- Carries the magnets of a four-pole servo motor on its shaft and closes their magnetic circuit.
- Shaft seat: 17.02 mm diameter, ending at a 20 mm collar that the core's front face (datum, z = 0) meets.
- Magnets: two rows of four arcs, inner radius 16 mm, 3 mm thick, 25 mm long with 0.1 mm of play a row. A 1.5 mm spacer ring lies between the rows.
- A balance ring at each end: bore 24 mm, 5 mm wide, outside 38 mm; it must stay put while drilled and at speed.
- 6 N m peak, reversing; 6,000 rpm.
- Stator bore around it: 40 mm.
- 3,000 a year.

The length adds up from what sits on the core: two rows at 25.1 mm, the 1.5 mm spacer and two 5 mm rings make 61.7 mm. The magnets' inner radius sets the 32 mm diameter.

The core must carry flux as well as torque, so it is plain C45 steel, turned from bar. Half a pole's flux at about 0.7 T crosses a 7.5 mm wall at roughly 0.9 T, well short of saturation.

No key is needed. The bore is ground to 17.00 mm for a 0.02 mm press fit. That gives about 89 MPa of pressure and, at a friction of 0.1, some 240 N m against a 6 N m peak. The ends step down to 24.05 mm, so the balance rings press on with 0.05 mm. Both ends are alike, and the core cannot be fitted the wrong way round.

The model, in CadQuery:

```python
"""Rotor core. A sleeve with a seat for a balance ring at each end."""

import cadquery as cq

LEAD_IN = 0.5
CORE_BORE = 17
CORE_D = 32
MAGNET_ROWS = 2
MAGNET_L = 25
CAGE_T = 1.5
CAGE_PLAY = 0.1
BALANCE_BORE = 24
BALANCE_W = 5
BALANCE_FIT = 0.05
CORE_L = MAGNET_ROWS * (MAGNET_L + CAGE_PLAY) + CAGE_T + 2 * BALANCE_W
SMALL_EDGE = 0.3

a = CORE_BORE / 2
seat = (BALANCE_BORE + BALANCE_FIT) / 2
end = [
    (a, LEAD_IN),
    (a + LEAD_IN, 0),
    (seat - LEAD_IN, 0),
    (seat, LEAD_IN),
    (seat, BALANCE_W),
    (CORE_D / 2 - SMALL_EDGE, BALANCE_W),
    (CORE_D / 2, BALANCE_W + SMALL_EDGE),
]
core = (
    cq.Workplane("XZ")
    .polyline(end + [(r, CORE_L - z) for r, z in end[::-1]])
    .close()
    .revolve(360, (0, 0, 0), (0, 1, 0))
)

result = core
```
